- Hangs below a bracket on a moving soldering head and holds a small clamp for a solder tube. The user aims the tube by turning this part about its upright axis and the clamp about a level one.
- Above: a level steel tab, 3 mm thick, with a 4.5 mm hole on the upright axis. An M4 thumb screw with an 8 mm shank comes down through it.
- Beside: the clamp, a 10 mm square block with an M4 thread in its end. Its level turning axis must lie 33 mm below the tab and cross the upright axis.
- The clamp's screw is an M4 × 16 with a 0.8 mm washer, and needs at least 5 mm of thread in the clamp.
- Both settings must hold by friction against a light touch.
- Load: a thin tube and soft wire, a few newtons.
- 200 a year.

With only a few newtons to carry, the part can be a piece of square bar: 10 × 10 mm 6061-T6, sawn 38 mm long, drilled and tapped. No face needs milling to shape.

The top end bears on the tab. An M4 thread, 8 mm deep, takes the thumb screw, which enters by 8 − 3 = 5 mm. Loosening it lets the hanger turn about its own axis.

A 4.5 mm cross hole sits 5 mm from the lower end, which puts the clamp's axis 38 − 5 = 33 mm below the tab. The hole is plain, so its screw draws the clamp flat against the side and friction holds the angle.

The 10 mm width matches the clamp's end face, so at every angle the two bear on each other at least over a 10 mm circle round the screw. It also leaves the screw 16 − 0.8 − 10 = 5.2 mm of thread in the clamp.

CAD program (CadQuery, mm):

```python
"""Hanger. z counts up from the middle of its lower end; its top, at z = 38, bears on the tab."""

import cadquery as cq

CLEAR = {3: 3.4, 4: 4.5, 5: 5.5}
PITCH = {2: 0.4, 3: 0.5, 4: 0.7, 5: 0.8}
HANGER_S, HANGER_L, HANGER_PIVOT, HANGER_TAP = 10, 38, 5, 8


def blind_thread(d, point, depth):
    """A tapped hole from point down, drilled three pitches deeper."""
    top = cq.Workplane("XY", origin=point)
    drilled = top.circle((d - PITCH[d]) / 2).extrude(-(depth + 3 * PITCH[d]))
    return top.circle(d / 2).extrude(-depth).union(drilled)


result = (
    cq.Workplane("XY")
    .box(HANGER_S, HANGER_S, HANGER_L, centered=(True, True, False))
    .cut(blind_thread(4, (0, 0, HANGER_L), HANGER_TAP))
    .faces(">X")
    .workplane(origin=(0, 0, HANGER_PIVOT))
    .hole(CLEAR[4])
)
```
